The sweeping roller of a floor robot is a plastic tube, 18 mm outside and 15 mm inside, made of ABS, with a rubber sleeve 20.8 mm across at its root. I need the piece that closes its driven end and takes the torque.

Measured outward from the tube's end: the roller's chamber, 39 mm across, ends at a wall 2 mm thick, at 5.9 mm at its foot and, through its draft, at 5.6 mm at 13 mm above the axis. An opening 10 mm wide round the axis, open at the bottom when the roller is taken out, leads on to the drive, which has a socket 5.0 mm square with 0.5 mm corner radii. The socket's mouth is at 8.2 mm and it is 6.5 mm deep. Users take the roller out by shifting it 4 mm endways, away from the drive, and then down, so it must be free of the socket by then.

It turns at 1,190 rpm with up to 0.12 N m. Pet hair creeps toward the drive and has to be kept from it. 60,000 a year.

The plug joins an ABS tube, so it is moulded in ABS too and cemented in. Its hollow spigot is 8 mm long. At 0.12 N m the joint carries only 16 N over about 370 mm².

The drive end is a square peg, 4.8 mm wide, on a boss 8.4 mm across that passes through the opening. The boss ends 0.2 mm short of the socket. The peg is 3.6 mm long and enters by 3.4 mm, so a 4 mm shift frees it. Its tip is then at 7.6 mm, still within the wall, and leaves through the opening's open bottom. Its shear stress is about 120 N mm / (0.208 x 4.8³) = 5 MPa at peak torque.

Against hair there is a flange 26 mm across, wider than the rubber's root. Its rim stands 5 mm out and leaves 0.9 mm to the chamber's wall at the bottom and 0.6 mm at the top, so hair has to pass a narrow gap and then a cup before it reaches the boss.

The boss is cored from inside, and a 2 mm hole runs on through the peg, which avoids thick plastic and sink marks.

CAD program (OpenSCAD, mm):

```openscad
// Drive plug.

$fn = 96;

WALL = 2;
DRAFT = 0.6;
ROLLER_L = 130;
TUBE_D = 18;
TUBE_WALL = 1.5;
ROLLER_PEG = 4.8;
ROLLER_BEARING_W = -2.8;
ROLLER_BOX_X = -76;

shoulder = ROLLER_BEARING_W - ROLLER_BOX_X - ROLLER_L / 2 - 0.2;

// A square pad with rounded corners, true to size at z0 and narrowing up to z1.
module pad(width, r, z0, z1) {
    h = z1 - z0;
    c = width / 2 - r;
    hull()
        for (x = [-c, c], y = [-c, c])
            translate([x, y, z0])
                cylinder(h = h, r1 = r, r2 = r - h * tan(DRAFT));
}

module post(d, z0, z1) {
    h = z1 - z0;
    translate([0, 0, z0])
        cylinder(h = h, r1 = d / 2, r2 = d / 2 - h * tan(DRAFT));
}

// The profile of corners [r, z], revolved about an upright axis.
module turned(profile) {
    rotate_extrude()
        polygon(profile);
}

// A spigot that is cemented into the tube, and a flange against hair; z runs outward.
module roller_plug(flange) {
    bore = TUBE_D / 2 - TUBE_WALL;
    turned([
        [0, 0], [bore - 1.7, 0], [bore - 1.6, -8], [bore - 0.4, -8],
        [bore - 0.1, -7.4], [bore - 0.02, 0], [13, 0], [12.9, flange],
        [11.5, flange], [11.4, WALL], [0, WALL]
    ]);
}

difference() {
    union() {
        roller_plug(5);
        post(8.4, 1, shoulder);
        pad(ROLLER_PEG, 0.5, shoulder, shoulder + 3.6);
    }
    turned([
        [0, -1], [2.3, -1], [2.2, shoulder - WALL],
        [1, shoulder - WALL], [1, 20], [0, 20]
    ]);
}
```
